Panels of a small sumo robot meet at right angles along four lengthwise edges, and this piece joins them at each edge, top and bottom, left and right; that makes 1,200 a year, for indoor use. From the middle of the face that the deck or floor panel sits on, that panel's 4-40 screws come at −71.5, 0 and 71.5 mm and the side wall's at −76, −28, 28 and 76 mm, 6 mm from the face, all reaching 4.9 mm past their panels, and the wall leaves 162 mm of length. Gearheads 37 mm across stand against the same wall, centred at −56.5, 6.5 and 55.5 mm and as near as 24.1 mm to the seat face, and a bar may carry 7.5 N of ballast between two wall screws.

The joint needs threads in two directions and little else, so I saw 6 x 10 mm aluminium 6061-T6 flat bar to 160 mm, mill its height down to 9 mm, as 6 x 9 mm is not a usual stock size, then drill and tap it 4-40 from two sides. The 6 mm width holds the full 4.9 mm of a wall screw.

A gearhead comes within 24.1 − 18.5 = 5.6 mm of the seat face, but the bar is 9 mm high. Three milled notches, 24 mm long and 4 mm deep, leave 5 mm of bar and about 0.6 mm of air. The middle panel screw falls in a notch and still has its 4.9 mm.

The hole for that middle screw is the weakest section: 7.5 N over the 56 mm between wall screws gives 7.5 × 56 / 4 / 13 = 8 MPa.

The wall holes are tapped right through with a lead-in at both mouths, so the same bar fits all four edges.

The part in CadQuery (millimetres):

```python
"""Long bar. The origin is the middle of the bar, 4.5 mm below the seat face, which looks to +z."""

from math import radians, sin
import cadquery as cq

SCREW_D = 2.84
SCREW_LEAD_IN = 3.4
AXLE_PITCH = 56
AXLES = {"front": -AXLE_PITCH, "middle": 0, "rear": AXLE_PITCH}
OFFSET = 7
MOTOR_LEAN, LEANS = 30, {"front": -1, "middle": 1, "rear": -1}
MOTOR_XS = {axle: x + LEANS[axle] * OFFSET * sin(radians(MOTOR_LEAN)) for axle, x in AXLES.items()}
BAR_W = 6
BAR_H = 9
CHASSIS_X = -3
BAR_INSET = 6  # from a bar's seat to its side holes, which keeps those two diameters from the side plate's edge
LONG_BAR_L = 160
LONG_BAR_DECK_HOLES, LONG_BAR_SIDE_HOLES = (-71.5, 0, 71.5), (-76, -28, 28, 76)
LONG_BAR_NOTCHES, BAR_NOTCH_L, BAR_NOTCH_DEPTH = [x - CHASSIS_X for x in MOTOR_XS.values()], 24, 4  # room for the gearheads
BAR_SIDE_HOLE_Z = BAR_H / 2 - BAR_INSET

notches = (
    cq.Workplane("XY", origin=(0, 0, -BAR_H / 2))
    .pushPoints([(x, 0) for x in LONG_BAR_NOTCHES])
    .rect(BAR_NOTCH_L, BAR_W)
    .extrude(BAR_NOTCH_DEPTH)
)

bar = (
    cq.Workplane("XY")
    .box(LONG_BAR_L, BAR_W, BAR_H)
    .cut(notches)
    .faces(">Z")
    .workplane(origin=(0, 0, 0))
    .pushPoints([(x, 0) for x in LONG_BAR_DECK_HOLES])
    .cskHole(SCREW_D, SCREW_LEAD_IN, 90)
)
for side in ("<Y", ">Y"):
    bar = (
        bar.faces(side)
        .workplane(origin=(0, 0, BAR_SIDE_HOLE_Z))
        .pushPoints([(x, 0) for x in LONG_BAR_SIDE_HOLES])
        .cskHole(SCREW_D, SCREW_LEAD_IN, 90)
    )

result = bar
```
